Two folding arms on a quadcopter's nose need their upper bearings, and the two hinges need tying together.

Datum: the centre line, with y forward and z = 0 set 1 mm below the bosses' tops.
- Hinge axes: x = ±36, y = 67. Each arm has a 7.6 mm journal that reaches z = 2.2 and turns by hand through 107 degrees.
- Six bosses on the body: (±28, 54.7), (±28, 79.3) and (±37.9, 76.1). Each is 3.6 mm across at its top, with a 1.35 mm screw hole.
- A motor plug, 9 × 2.2 mm in section, must pass each bearing before the arm goes in service. The journal is already slotted for it.
- A servo comes down between the hinges after this piece is in, and passes through its level. It fills x = ±9, y = 65.2 to 73.6.
- Beyond 11.5 mm from its hinge each arm, 10.6 mm wide, rises above z = 0. Open, it points outward and 22 degrees forward; it folds rearward.

At full lift each journal presses with 30 N, toward the centre line and 22 degrees rearward. Between the hinges, stay below z = 3. The yearly need is 20,000.

This piece is a bearing and a tie at once. I mould it in acetal, because the journals turn in it dry.

It is one flat plate, 2.2 mm thick. The bearing holes are 7.8 mm, 0.1 mm clear all round. Each has a keyway 2.5 mm wide that reaches 5.7 mm from the axis. It points forward, away from the side that the journal presses on.

Between the hinges the plate is a beam 11.2 mm wide, set 1.2 mm ahead of the servo. The inward part of the load is 30 × cos 22° = 28 N, acting 13.4 mm behind the beam's middle. If the bosses took none of it, bending would be 375 N mm / 46 mm³ = 8 MPa, plus 1 MPa of compression. Acetal bears that easily.

Six pockets 1 mm deep drop over the bosses with 0.1 mm all round, so the bosses share the side load with the screws. That leaves 1.2 mm of plate under each screw head.

CAD program (CadQuery, mm):

```python
"""Hinge bridge. Upper bearings of both front arms, and the tie between them. Six bosses enter its pockets."""

import math
import cadquery as cq

THIN = 1.2  # plate under the screw heads
DRAFT = 1.0
PASS_D = 1.9
BOSS_D = 3.8
PLAY = 0.2  # between a moulded hole and what turns or sits in it
MOTOR_X, MOTOR_Y = 135, 108
FRONT_HINGE = (36, 67)
FRONT_A = math.atan2(MOTOR_Y - FRONT_HINGE[1], MOTOR_X - FRONT_HINGE[0])
JOURNAL_D = 7.6
CAP_SCREW = (-8, 12.3)  # from the hinge
STOP_POST, SPIGOT_H, BRIDGE_Y = (5.2, 7.7), 1, (74.8, 86)  # the outer boss, from the hinge: along and across the open front arm
BRIDGE_T = SPIGOT_H + THIN
KEYWAY = 2.5
BEARING_KEYWAY = 5.7


def slope(degrees):
    return math.tan(math.radians(degrees))


def both(*points):
    """Points of the right side with their twins on the left."""
    return [*points, *((-px, py) for px, py in points)]


def symmetric(half):
    """A whole outline from its right half."""
    return [*half, *((-px, py, r) for px, py, r in reversed(half))]


def inset(corners, by):
    """A counter-clockwise outline of corners (x, y, radius) moved inward."""
    points = [cq.Vector(px, py) for px, py, _ in corners]
    moved = []
    for k, (p, (_, _, r)) in enumerate(zip(points, corners)):
        a = (p - points[k - 1]).normalized()
        b = (points[(k + 1) % len(points)] - p).normalized()
        q = p + cq.Vector(-(a + b).y, (a + b).x) * (by / (1 + a.dot(b)))
        moved.append((q.x, q.y, r - math.copysign(by, a.cross(b).z)))
    return moved


def outline(corners, z):
    """A closed wire of lines and corner arcs."""
    points = [cq.Vector(px, py) for px, py, _ in corners]
    path = cq.Workplane("XY", origin=(0, 0, z))
    for k, (p, (_, _, r)) in enumerate(zip(points, corners)):
        a = (points[k - 1] - p).normalized()
        b = (points[(k + 1) % len(points)] - p).normalized()
        turn = math.acos(a.dot(b)) / 2
        start, end = p + a * (r / math.tan(turn)), p + b * (r / math.tan(turn))
        middle = p + (a + b).normalized() * (r / math.sin(turn) - r)
        path = path.lineTo(start.x, start.y) if k else path.moveTo(start.x, start.y)
        path = path.threePointArc((middle.x, middle.y), (end.x, end.y))
    return path.close().val()


POST_AT = (
    FRONT_HINGE[0] + STOP_POST[0] * math.cos(FRONT_A) - STOP_POST[1] * math.sin(FRONT_A),
    FRONT_HINGE[1] + STOP_POST[0] * math.sin(FRONT_A) + STOP_POST[1] * math.cos(FRONT_A),
)
BRIDGE_SCREWS = [*((FRONT_HINGE[0] + CAP_SCREW[0], FRONT_HINGE[1] + s * CAP_SCREW[1]) for s in (1, -1)), POST_AT]

(x, y), (bx, by), (back, front) = FRONT_HINGE, BRIDGE_SCREWS[1], BRIDGE_Y
half = [(bx - 5, back, 3), (bx - 3, by - 3, 2), (bx + 3, by - 3, 2), (bx + 4, y - 5.8, 2), (x + 5.2, y - 5.8, 4), (x + 5.2, POST_AT[1] + 2, 3), (bx + 4, front, 4)]
corners = symmetric(half)
plate = cq.Solid.makeLoft([outline(corners, 0), outline(inset(corners, BRIDGE_T * slope(DRAFT)), BRIDGE_T)], True)

# The upper bearing of an arm; its keyway points along y, where the journal doesn't press.
bores = cq.Workplane("XY").pushPoints(both((x, y))).circle((JOURNAL_D + PLAY) / 2).extrude(BRIDGE_T)
keyways = (
    cq.Workplane("XY")
    .pushPoints(both((x, y + BEARING_KEYWAY / 2)))
    .rect(KEYWAY, BEARING_KEYWAY)
    .extrude(BRIDGE_T)
    .edges("|Z")
    .fillet(0.2)
)

screw_holes = cq.Workplane("XY").pushPoints(both(*BRIDGE_SCREWS)).circle(PASS_D / 2).extrude(BRIDGE_T)
pocket = cq.Solid.makeCone(BOSS_D / 2 + SPIGOT_H * slope(3), BOSS_D / 2, SPIGOT_H)
pockets = cq.Workplane("XY").pushPoints(both(*BRIDGE_SCREWS)).eachpoint(lambda loc: pocket.moved(loc))

result = cq.Workplane(obj=plate).cut(bores).cut(keyways).cut(screw_holes).cut(pockets)
```
